At the end of a robot's forearm the wrist turns on two ball bearings. Design the fixed post that carries them. We need 40 a year.

Heights are from the forearm's underside.
- Seat in the forearm: a recess 48 mm across with its floor at 8 mm and its rim at 10. Three M4 countersunk screws come up through the floor on a 38 mm circle.
- Two bearings, 20 x 32 x 7 mm, with their lower faces at 14.5 and 30. Only their inner rings may touch the post; these are 23.8 mm outside.
- An M20x1 lock nut, 5 mm thick, clamps the inner rings from above; the bearings are preloaded to 200 N.
- On the axis stands a hose swivel 7.5 mm across. Up to thirteen thin wires pass beside it, coming from a channel under the post.
- The wrist and its load, about 2 kg, tilt the post with up to 2 N m.
- Clean room: no coating that could flake.

Space for the wires sets the bore, and the bearings set the outside. A 14 mm bore leaves over 3 mm round the swivel. At the bottom it flares to 28 mm, so the wires turn in from the channel without a sharp edge; the top is eased too.

That leaves a 3 mm wall at the 20 mm journal, and 2.2 mm at the relief under the thread. Even if the full 2 N m acted there, it would give only 2,000 / 406 mm³ = 5 MPa, so strength isn't the issue.

The 5 mm flange drops into the recess and takes the three M4 threads. A shoulder 23.4 mm across carries the lower inner ring and stays clear of the outer one. The thread runs from 37.5 to 42.5 mm, and the relief under it lets the nut come right down onto the upper ring.

Stainless 303 cuts cleanly and needs only passivating. Journal, shoulder, thread and flange are turned in one chucking, which keeps the bearings square to the seat. That seat is the flange's underside, which faces the chuck, so it is cut from behind with a grooving tool before parting off; only the 28 mm flare is left for a second chucking.

The model, in FreeCAD:

```python
"""Wrist post."""

import math
import FreeCAD as App
import Part
from FreeCAD import Vector


def polar(r, angle):
    return r * math.cos(math.radians(angle)), r * math.sin(math.radians(angle))


def circle_of(n, d, start=0):
    return [polar(d / 2, start + 360 * k / n) for k in range(n)]


def swung(points, angle):
    c, s = polar(1, angle)
    return [(x * c - y * s, x * s + y * c) for x, y in points]


PLAY = 0.03
LEAD_IN = 0.5
ARM_BEARING = (20, 32, 7)
LINK_FLOOR = 8
POST_FLANGE = 48
POST_FLANGE_TOP = 13
POST_SCREWS = circle_of(3, 38)
JOURNAL = ARM_BEARING[0]
PULLEY_SEAT = 18
HOLLOW = 14
HUB_Z = 14.5
POST_THREAD = (37.5, 42.5)
POST_TURN = -105


def holes(shape, d, z0, z1, at):
    return shape.cut([Part.makeCylinder(d / 2, z1 - z0, Vector(x, y, z0)) for x, y in at])


def turned(outline):
    """An outline of (radius, z), revolved about z."""
    points = [Vector(r, 0, z) for r, z in outline]
    face = Part.Face(Part.makePolygon(points + points[:1]))
    return face.revolve(Vector(0, 0, 0), Vector(0, 0, 1), 360)


def flared_end(top):
    """The end of a hollow shaft's outline, eased for the loom that leaves it."""
    r = (PULLEY_SEAT - PLAY) / 2
    return [(r, top - LEAD_IN), (r - LEAD_IN, top), (HOLLOW / 2 + 1, top), (HOLLOW / 2, top - 3)]


def joint_post(end):
    """Heights are from the link's underside. The journal is turned to the bearings' bore; over it, past a relief, the lock nut's thread M20x1."""
    flange, r, (start, top) = (POST_FLANGE - PLAY) / 2, JOURNAL / 2, POST_THREAD
    mouth = [(HOLLOW / 2, POST_FLANGE_TOP + 2), (HOLLOW / 2 + 2, LINK_FLOOR + 3), (HOLLOW, LINK_FLOOR)]
    foot = [(flange - LEAD_IN, LINK_FLOOR), (flange, LINK_FLOOR + LEAD_IN), (flange, POST_FLANGE_TOP), (r + 1.7, POST_FLANGE_TOP), (r + 1.7, HUB_Z), (r, HUB_Z)]
    thread = [(r, start - 2), (r - 0.8, start - 2), (r - 0.8, start), (r, start), (r, top - 1), ((PULLEY_SEAT - PLAY) / 2, top)]
    post = turned(mouth + foot + thread + end)
    return holes(post, 4, LINK_FLOOR, POST_FLANGE_TOP, swung(POST_SCREWS, -POST_TURN))


result = joint_post(flared_end(POST_THREAD[1])[2:])
Part.show(result)
```
